In a mobile robot's welded frame, this upright wall runs lengthwise between two bulkheads whose faces stand at y = ±210, on a base plate whose top is at z = 35.8 (y from the robot's middle, z from the floor). It supports a deck at z = 207.7, which may press on it with up to 3 kN. It also holds a 31.7 mm pivot tube at y = -125, z = 75, and on one side of the robot a 12.7 mm guide tube at y = -175, z = 75. A 60 mm square motor passes through it at y = 0, z = 100 and swings 4.6 degrees each way about the pivot tube. A 25 mm belt crosses its plane at y = -169 and y = 199, between z = 157 and 183. Indoor use; 200 a year.

The wall is flat and has to tie five neighbours together, so I laser-cut it from 3.04 mm S235 and weld it in. Two tabs below, 20 wide, locate it in slots of the base plate, so no fixture has to set it; a third on top locates the deck.

The ends stop at z = 149.5, 8 below the belt. Only the middle, 270 wide at the top, rises to the deck.

The motor's square, tilted and moved 10 up or down, needs z = 58 to 142. The window runs from 55 to 147, and starts at y = -38, 3 clear of the motor. It goes on to y = 110, further than the motor needs. Its corners have a radius of 10.

The tube holes are 31.9 and 12.85, loose enough to slide the tubes through before welding. Both walls have the guide tube's hole, so one piece serves left and right.

The model, in CadQuery:

```python
"""Web, drawn lying flat: x here is the robot's y, y is the height z from the floor, and the thickness runs along z."""

import cadquery as cq

SKIN = 1.52
FRAME_T = 3.04
PLATE_T = 4.76
LEDGE_Z = 214
BASE_Z = 31
FLOOR_Z = BASE_Z + PLATE_T
DECK_Z = LEDGE_Z - SKIN
CEILING_Z = DECK_Z - PLATE_T
BULKHEAD_Y = 210
TAB_L = 20
TAB_H = 2.8
WHEEL_D = 200
AXLE_Z = WHEEL_D / 2
PIVOT_Y = -125
PIVOT_Z = 75
PIVOT_D = 31.75
PULLEY_Z = -56
BELT_Z = DECK_Z + PULLEY_Z + 1
GEAR_Y = -175
GEAR_Z = 145
GEAR_DROP = 70
MOTOR_Z = GEAR_Z - GEAR_DROP
KEY_GUIDE = (12.7, 9.7, 194)


def mirrored(half):
    """An outline from its right half."""
    return [*half, *[(-x, y) for x, y in reversed(half)]]


# these locate the plates for welding: the tabs' roots and turns
TABS = [(-175, FLOOR_Z, 0), (150, FLOOR_Z, 0), (0, CEILING_Z, 180)]

web = (
    cq.Workplane("XY")
    .polyline(mirrored([(BULKHEAD_Y, FLOOR_Z), (BULKHEAD_Y, BELT_Z - 8), (150, BELT_Z - 8), (135, CEILING_Z)]))
    .close()
    .extrude(FRAME_T)
)

# the wheel motor swings here
window = (
    cq.Workplane("XY")
    .box(148, 92, 20)
    .edges("|Z")
    .fillet(10)
    .translate((36, AXLE_Z + 1, 0))
)
web = web.cut(window)

web = web.cut(cq.Workplane("XY").center(GEAR_Y, MOTOR_Z).circle((KEY_GUIDE[0] + 0.15) / 2).extrude(10))
web = web.cut(cq.Workplane("XY").center(PIVOT_Y, PIVOT_Z).circle((PIVOT_D + 0.15) / 2).extrude(10))

tab = (
    cq.Workplane("XY")
    .polyline(mirrored([(TAB_L / 2 - 1, -TAB_H), (TAB_L / 2, 1 - TAB_H), (TAB_L / 2, 0)]))
    .close()
    .extrude(FRAME_T)
)
for x, y, turn in TABS:
    web = web.union(tab.rotate((0, 0, 0), (0, 0, 1), turn).translate((x, y, 0)))

result = web
```
